This part carries twelve swinging tube holders round a centrifuge's axis at 3,500 rpm. Each holder hangs between two ears, 2.6 mm thick and 31.8 mm over their outsides, at radius 92, and pulls outward with 2,000 N. The ears have 6.3 mm eyes, entered through a 5.2 mm throat when the empty holder is stood on end and pushed inward. Holders swing from hanging to level; the tubes' 18 mm caps then point inward and reach radius 59. At the centre a hub offers a 17.97 mm spigot and three M3 threads at radius 13.5, under a flat collar that has to lie flush. Wet sample may reach the part after a breakage. One goes into each of 3,000 machines a year.

The throat decides the thickness: pivots of 6 mm fill the eyes, but must measure less than 5.2 mm one way. A plate of 4.76 mm stock gives them their flats without extra work.

Twelve slots, 32.6 mm wide, leave arms of 7 mm. They run in to radius 45, past the swung caps. An arm between two full holders carries about 1,930 N over 33 mm², or 58 MPa. Each trunnion takes 1,000 N at a lever of 2.8 mm, about 140 MPa. Its root has a 1.2 mm radius, and the slot widens to 34.8 mm there, so that the radius stays out of the eye.

I choose 420 stainless, hardened to 48 HRC, for the wear at the pivots. A laser cuts the outline with square lugs, and a ball mill rounds these from both faces. The 18 mm bore is ground after hardening. Countersinks keep the M3 heads under the collar.

The model, in CadQuery:

```python
"""Rotor plate."""

from math import cos, radians, sin, tan
import cadquery as cq

CLEAR_M3 = 3.4
STATIONS = 12
ROTOR_R = 98.5
ROTOR_T = 4.76
ARM_W = 7
SLOT_ROOT_R = 45
SLOT_W = 32.6
PIVOT_R = 92
TRUNNION_D = 6
TRUNNION_L = 4.4
TRUNNION_ROOT = 1.2
RECESS_W, RECESS_R, RECESS_RAMP = 34.8, PIVOT_R - 5.5, 1.5  # keeps the trunnions' roots out of the holders' eyes
SPIGOT_D = 18
HUB_SCREW_R = 13.5
HUB_SINK = 6.8


def polar(r, angle):
    return r * cos(radians(angle)), r * sin(radians(angle))


def circle_of(r, count, start=0):
    return [polar(r, start + k * 360 / count) for k in range(count)]


HUB_SCREWS = circle_of(HUB_SCREW_R, 3, 90)


def rotor_disc():
    """A disc with a slot for each holder, between arms of even width that flare at their tips."""
    half = radians(180 / STATIONS)
    centre = (SLOT_ROOT_R - ARM_W / 2) / (1 - sin(half))
    root, flare = centre - SLOT_ROOT_R, (SLOT_W / 2 + ARM_W / 2 / cos(half)) / tan(half)
    touch = (centre - root * sin(half), root * cos(half))
    setback = 20 * tan(half / 2)  # of the 20 mm radius at the flare
    bend = (flare - setback * cos(half), SLOT_W / 2 - setback * sin(half))
    end = ROTOR_R + 1
    slot = (
        cq.Workplane("XY")
        .moveTo(*touch)
        .lineTo(*bend)
        .tangentArcPoint((flare + setback, SLOT_W / 2), relative=False)
        .lineTo(RECESS_R - RECESS_RAMP, SLOT_W / 2)
        .lineTo(RECESS_R, RECESS_W / 2)
        .lineTo(end, RECESS_W / 2)
        .lineTo(end, -RECESS_W / 2)
        .lineTo(RECESS_R, -RECESS_W / 2)
        .lineTo(RECESS_R - RECESS_RAMP, -SLOT_W / 2)
        .lineTo(flare + setback, -SLOT_W / 2)
        .tangentArcPoint((bend[0], -bend[1]), relative=False)
        .lineTo(touch[0], -touch[1])
        .threePointArc((SLOT_ROOT_R, 0), touch)
        .close()
        .extrude(ROTOR_T, both=True)
    )
    slots = (
        cq.Workplane("XY")
        .polarArray(0, 0, 360, STATIONS)
        .eachpoint(lambda loc: slot.val().moved(loc))
    )
    return cq.Workplane("XY").circle(ROTOR_R).extrude(ROTOR_T / 2, both=True).cut(slots)


r = TRUNNION_D / 2
top = RECESS_W / 2 + 1
root_y = RECESS_W / 2 - TRUNNION_ROOT + 0.1
root_x = r + 0.8 * TRUNNION_ROOT
trunnions = (
    cq.Workplane("XY")
    .moveTo(0, top - TRUNNION_L - 1)
    .lineTo(r, top - TRUNNION_L - 1)
    .lineTo(r, root_y)
    .tangentArcPoint((root_x, root_y + TRUNNION_ROOT * (1 - 0.2**2) ** 0.5), relative=False)  # root radius
    .lineTo(root_x, top)
    .lineTo(0, top)
    .close()
    .revolve(360, (0, 0, 0), (0, 1, 0))
    .intersect(cq.Workplane("XY").box(SLOT_W, 2 * SLOT_W, ROTOR_T))
    .mirror("XZ", union=True)
)
all_trunnions = (
    cq.Workplane("XY")
    .polarArray(PIVOT_R, 0, 360, STATIONS)
    .eachpoint(lambda loc: trunnions.val().moved(loc))
)
plate = (
    rotor_disc()
    .union(all_trunnions)
    .faces(">Z")
    .workplane(origin=(0, 0, 0))
    .hole(SPIGOT_D)
    .pushPoints(HUB_SCREWS)
    .cskHole(CLEAR_M3, HUB_SINK, 90)
)

result = plate
```
